A welding turntable for 5 t stands on a four-legged steel frame. At each end of the frame, two of these parts join a pair of legs, one directly under the table's top plate and one near the floor.

What it has to do:

- Span the 760 mm between two legs. The legs are 80 mm square tube, and the part must stay within their width.
- At the upper level, support the edge of a 22 mm top plate along its whole length. With its share of work, disc and bearing, that is 14 kN, spread evenly.
- At the lower level, keep the legs from spreading. One part should serve both levels.
- Sag less than 1 mm, since the plate carries a bearing.
- Be fixed for good to legs that are welded and stress-relieved as one frame.

A year's frames need 80.

The upper place sets the size, and the lower one simply uses the same part. I saw it from 40 × 80 × 4 mm hollow section in S235, 760 mm long with square ends, and weld it between the legs.

The 80 mm side stands upright. Spread over the span, 14 kN gives 14 kN × 0.76 m / 8 = 1.33 kN m. With a section modulus of about 16,700 mm³ that is 80 MPa, and the sag is about 0.6 mm even if the ends are free to turn. Laid flat, the same tube would be far softer.

At 40 mm wide it sits inside the legs' 80 mm.

Welding closes both ends, and the frame then goes through stress relief. A 7 mm hole in the middle of one upright wall lets the hot air out. It lies at half height, where bending stress is nearly nothing. The frame is painted as a whole.

The model, in CadQuery:

```python
"""Table end rail."""

import cadquery as cq

TUBE_R = 6
TABLE = (1140, 920, 423)
LEG = (80, 5)
TABLE_RAIL = (40, 80, 4)


def box_section(length, w, h, wall, r):
    outer = cq.Workplane("XY").box(length, w, h).edges("|X").fillet(r)
    inner = cq.Workplane("XY").box(length, w - 2 * wall, h - 2 * wall).edges("|X").fillet(r - wall)
    return outer.cut(inner)


length = TABLE[1] - 2 * LEG[0]

result = (
    box_section(length, *TABLE_RAIL, TUBE_R)
    .faces(">Y")
    .workplane(centerOption="CenterOfMass")
    .hole(7, TABLE_RAIL[2])  # vent
)
```
